- Closes the top of a small spray trap, in which steam drops its lye before it goes to a condenser.
- It stands on the rim of a round bowl, 58 mm inside with a 1 mm wall. Datum: that rim, z = 0.
- A vapour tube, 12 mm outside and 9 mm inside, rises on the axis and opens upward at z = 31. Steam must pass over its end freely, but not straight from below.
- Droplets that strike the inside must run down the wall, not into the tube.
- Steam at 100 °C with traces of strong lye; almost no pressure.
- The joint must be tight and is never opened.
- 120 a year.

Steam has to rise past the tube, turn under the roof and enter from above. The lines of roof and wall meet at z = 41, 10 mm over the tube's end, and the roof's slope adds 13 mm by the time it reaches the tube's edge. The passage there is then π × 12 × 23 = 867 mm², over thirteen times the tube's 64 mm² bore, so it does not throttle the flow.

The wall continues the bowl's 58 mm inside diameter and 1 mm thickness. The two rims meet edge to edge, and one weld round the outside seals them.

A 16 mm inside radius joins roof and wall, which leads droplets outward and leaves no corner for lye to dry in. The roof is a cone that rises at 30° from the wall to the axis, so that drops run outward along it. A level roof with the same radius at the wall would stay flat for 26 mm in the middle: nothing would lead a drop off it, and the tube's open 9 mm mouth lies right under it. The cone's tip is rounded to 3 mm inside, as sheet is not spun to a sharp point, and stands 28 × tan 30° = 16 mm above the line where roof and wall meet. The round is only 3.4 mm across; a drop grows to some 5 mm before it falls, and so reaches the slope first. Whether any lye still gets into the tube is to be tested.

It is spun from 1 mm 316 sheet, in two stages with an anneal because it is deep for its width. It has no holes.

CAD program (CadQuery, mm):

```python
"""Splash dome, drawn upside down: inside, its roof and wall meet at z = 0, its tip is at z = -16.2 and its rim at z = 41."""

import math

import cadquery as cq

SKIN = 1
BOWL_R, BOWL_H = 29, 41  # inside of each half of the splash head
TIP_H = 16.2  # the dome's roof rises by this beyond BOWL_H, at 30 degrees, so that drops run to the wall and not into the tube
TIP_R = 1  # flat of the tip, before its corner is rounded
TIP_FILLET, BOWL_FILLET = 3, 16  # inside corner radii

slope = math.atan2(TIP_H, BOWL_R - TIP_R)
tip = (TIP_R, -TIP_H)
bowl = (BOWL_R, 0)
outer_tip = (TIP_R + SKIN * math.tan(slope / 2), -TIP_H - SKIN)
outer_bowl = (BOWL_R + SKIN, -SKIN * math.tan(math.pi / 4 - slope / 2))

profile = cq.Sketch().polygon(
    [
        (0, -TIP_H - SKIN),
        outer_tip,
        outer_bowl,
        (BOWL_R + SKIN, BOWL_H),
        (BOWL_R, BOWL_H),
        bowl,
        tip,
        (0, -TIP_H),
        (0, -TIP_H - SKIN),
    ]
)
for corner, radius in [
    (outer_tip, TIP_FILLET + SKIN),
    (outer_bowl, BOWL_FILLET + SKIN),
    (bowl, BOWL_FILLET),
    (tip, TIP_FILLET),
]:
    profile = (
        profile.reset()
        .vertices(cq.selectors.NearestToPointSelector((*corner, 0)))
        .fillet(radius)
    )
profile.reset()

result = (
    cq.Workplane("XZ")
    .placeSketch(profile)
    .revolve(360, (0, 0, 0), (0, 1, 0))
    .rotate((0, 0, 0), (0, 0, 1), 180)
)
```
